We want one pivot plate for both ends of two links in a hand-swung arm, used both above and below the link. The datum is the pivot axis, on the face that lies on the link.

The link is 50 mm wide and starts 40 mm from the axis. It offers M8 threads at 57 and 100 mm, 13 mm either side of centre, and 8 mm dowel holes at 52 and 106 mm.

The plate holds a tapered bearing, 47 x 15 mm, with a 42 x 5 mm seal on the link side and a 47 x 4 mm seal outside. The bearing pulls with 3.7 kN along the link. An 8 mm stop pin, 32 mm from the axis, rises 9 mm above the datum face. It swings ±80° at elbows and ±90° at the wrist, and meets 10 mm polyurethane cord, 25 or 19.5 mm long, at each end. A similar pivot stands 95 mm away. Yearly need: 160.

Seal, bearing and seal stack up to 25 mm: a 6 mm lip bored 42 mm for the inner seal, 15 mm of bearing and 4 mm of outer seal. That sets the thickness. The bearing seat is 46.96 mm, a light press fit.

The stop pin needs an arc groove in the underside, 9.6 mm wide and 10 mm deep, so that the cord is gripped. It runs 128° each way from the side opposite the link. That holds 80° plus the long cord or 90° plus the short one, so one plate serves elbows and wrist.

The eye is 80 mm across. This leaves 3.2 mm outside the groove and 15 mm to an equal eye on the next pivot. Beside the bearing, above the groove, 33 x 15 mm of metal carries 3.7 kN at 7.5 MPa.

The tail is as wide as the link and ends at 116 mm. The outline is symmetrical, so upper and lower plates are the same. It is milled from 6061 plate in two set-ups, with 12 mm fillets at the neck.

CAD program (FreeCAD, mm):

```python
"""Link plate."""

import math

import FreeCAD as App
import Part
from FreeCAD import Vector

CLEAR = {3: 3.4, 4: 4.5, 5: 5.5, 6: 6.6, 8: 9, 10: 11, 12: 13.5}
DOWEL_D = 8
DOWEL_L = 28
DOWEL_PRESS = 7.98
LEAD_IN = 0.5
TUBE_W = 50
TUBE_SETBACK = 40
END_SCREWS, END_DOWELS = [(x, y) for x in (17, 60) for y in (13, -13)], [(12, 0), (66, 0)]
EYE_D, EYE_T, EYE_TAIL, EYE_NECK_R, EYE_CORNER_R, EYE_EDGE = 80, 25, 116, 12, 4, 1.5
PIVOT_OD = 47
PIVOT_LIP = 6
PIVOT_LIP_D = 42
PIVOT_SEAT = PIVOT_OD - 0.04
GROOVE_R, GROOVE_W, GROOVE_DEPTH, GROOVE_SWEEP, DOWEL_PROUD = 32, 9.6, 10, 128, 17
UP = Vector(0, 0, 1)
DOWN = Vector(0, 0, -1)
ONE = [(0, 0)]


def on_tail(spots):
    return [(TUBE_SETBACK + x, y) for x, y in spots]


def hole(plate, z, into, spots, d, depth):
    """Holes that start at height z and run along into."""
    return plate.cut([Part.makeCylinder(d / 2, depth, Vector(x, y, z), into) for x, y in spots])


def sink(plate, z, into, spots, d, top):
    """A 90 degree countersink from diameter top down to d."""
    return plate.cut([Part.makeCone(top / 2, d / 2, (top - d) / 2, Vector(x, y, z), into) for x, y in spots])


def seat(plate, z, into, spots, d, depth):
    """A fitted bore with its lead-in."""
    plate = hole(plate, z, into, spots, d, depth)
    return sink(plate, z, into, spots, d, d + 2 * LEAD_IN)


def dowel_hole(plate, z, into, spots, depth, d=DOWEL_PRESS):
    plate = seat(plate, z, into, spots, d, depth)
    return hole(plate, z, into, spots, DOWEL_D - 0.2, depth + 1)


def face_of(curves):
    return Part.Face(Part.Wire([curve.toShape() for curve in curves]))


def groove_outline():
    """An arc slot with round ends, open towards +x."""
    a = math.radians(180 - GROOVE_SWEEP)
    c, s = math.cos(a), math.sin(a)
    r = GROOVE_W / 2
    outer, inner = GROOVE_R + r, GROOVE_R - r
    tip_x, tip_y = GROOVE_R * c + r * s, GROOVE_R * s - r * c
    return face_of([
        Part.Arc(Vector(outer * c, outer * s, 0), Vector(-outer, 0, 0), Vector(outer * c, -outer * s, 0)),
        Part.Arc(Vector(outer * c, -outer * s, 0), Vector(tip_x, -tip_y, 0), Vector(inner * c, -inner * s, 0)),
        Part.Arc(Vector(inner * c, -inner * s, 0), Vector(-inner, 0, 0), Vector(inner * c, inner * s, 0)),
        Part.Arc(Vector(inner * c, inner * s, 0), Vector(tip_x, tip_y, 0), Vector(outer * c, outer * s, 0)),
    ])


def eye_features(outline, screws, dowels):
    """A pivot plate: z = 0 lies on the tube, and the tail points to +x."""
    plate = outline.extrude(Vector(0, 0, EYE_T))
    plate = plate.makeChamfer(EYE_EDGE, [e for e in plate.Edges if e.CenterOfMass.z > EYE_T - 0.01])
    plate = seat(plate, EYE_T, DOWN, ONE, PIVOT_SEAT, EYE_T - PIVOT_LIP)
    plate = seat(plate, 0, UP, ONE, PIVOT_LIP_D, PIVOT_LIP)
    plate = hole(plate, EYE_T, DOWN, screws, CLEAR[8], EYE_T)
    plate = dowel_hole(plate, 0, UP, dowels, DOWEL_L - DOWEL_PROUD)
    return plate.cut(groove_outline().extrude(Vector(0, 0, GROOVE_DEPTH)))


def link_plate_outline():
    r, w = EYE_D / 2, TUBE_W / 2

    # Neck fillet: its centre, and where it meets the eye and the tail
    neck_y = w + EYE_NECK_R
    neck_x = math.sqrt((r + EYE_NECK_R) ** 2 - neck_y ** 2)
    eye_x, eye_y = neck_x * r / (r + EYE_NECK_R), neck_y * r / (r + EYE_NECK_R)
    a = (math.atan2(-neck_y, -neck_x) - math.pi / 2) / 2
    mid_x, mid_y = neck_x + EYE_NECK_R * math.cos(a), neck_y + EYE_NECK_R * math.sin(a)

    # Tail corners
    end_x, end_y = EYE_TAIL - EYE_CORNER_R, w - EYE_CORNER_R
    k = EYE_CORNER_R * math.sqrt(0.5)

    return face_of([
        Part.LineSegment(Vector(neck_x, -w, 0), Vector(end_x, -w, 0)),
        Part.Arc(Vector(end_x, -w, 0), Vector(end_x + k, -end_y - k, 0), Vector(EYE_TAIL, -end_y, 0)),
        Part.LineSegment(Vector(EYE_TAIL, -end_y, 0), Vector(EYE_TAIL, end_y, 0)),
        Part.Arc(Vector(EYE_TAIL, end_y, 0), Vector(end_x + k, end_y + k, 0), Vector(end_x, w, 0)),
        Part.LineSegment(Vector(end_x, w, 0), Vector(neck_x, w, 0)),
        Part.Arc(Vector(neck_x, w, 0), Vector(mid_x, mid_y, 0), Vector(eye_x, eye_y, 0)),
        Part.Arc(Vector(eye_x, eye_y, 0), Vector(-r, 0, 0), Vector(eye_x, -eye_y, 0)),
        Part.Arc(Vector(eye_x, -eye_y, 0), Vector(mid_x, -mid_y, 0), Vector(neck_x, -w, 0)),
    ])


result = eye_features(link_plate_outline(), on_tail(END_SCREWS), on_tail(END_DOWELS))
Part.show(result)
```
